Long scissor arms push a satellite's solar blankets out of their box, eight of them a year. Each has three pivots in line, at 0, 1,010 and 2,020 mm, with parallel axes. Every pivot takes a bonded bush, 12 mm across and 19 mm long. The arms work in two layers 20.5 mm apart, with a 1.5 mm washer between them. Folded, they lie flat in a box 2,430 mm wide inside, where an arm may be up to 50 mm deep. Open, the mast pushes with 68 N, shared by two arms. It has to stay straight in vacuum, through heat and cold, and weigh little.

Layers 20.5 mm apart, less the washer, leave exactly 19 mm for the arm. The other way there is more room, and depth makes the arm stiff in the plane of the scissors, so I choose 40 mm.

A box tube of 40 by 19 by 1.5 mm in 6063-T6 gives both. Across its weak side it buckles at π² × 69,000 × 10,200/2,020² = 1.7 kN, even without help from the middle pivot, and it carries 34 N. The section is there for stiffness, not for strength. The arm weighs 0.93 kg.

It is sawn to 2,060 mm, which leaves 20 mm beyond each end pivot and still fits the box. Three 12 mm holes go through both walls. They are reamed at one setting, because their spacing and parallelism decide whether the mast opens straight. The ends stay open, so the tube vents.

CAD program (CadQuery, mm):

```python
"""Mast cross arm."""

import cadquery as cq

BUSH_D = 12
MAST_ARM = (40, 19)
MAST_WALL = 1.5
MAST_LONG = 2020

length = MAST_LONG
holes = [(k * MAST_LONG / 2, BUSH_D) for k in range(3)]

part = (
    cq.Workplane("XY", origin=(0, 0, -MAST_ARM[0] / 2))
    .rect(MAST_ARM[1], MAST_ARM[0])
    .rect(MAST_ARM[1] - 2 * MAST_WALL, MAST_ARM[0] - 2 * MAST_WALL)
    .extrude(length + MAST_ARM[0])
)

for z, d in holes:
    part = part.cut(
        cq.Workplane("YZ", origin=(0, 0, z)).circle(d / 2).extrude(MAST_ARM[1], both=True)
    )

result = part
```
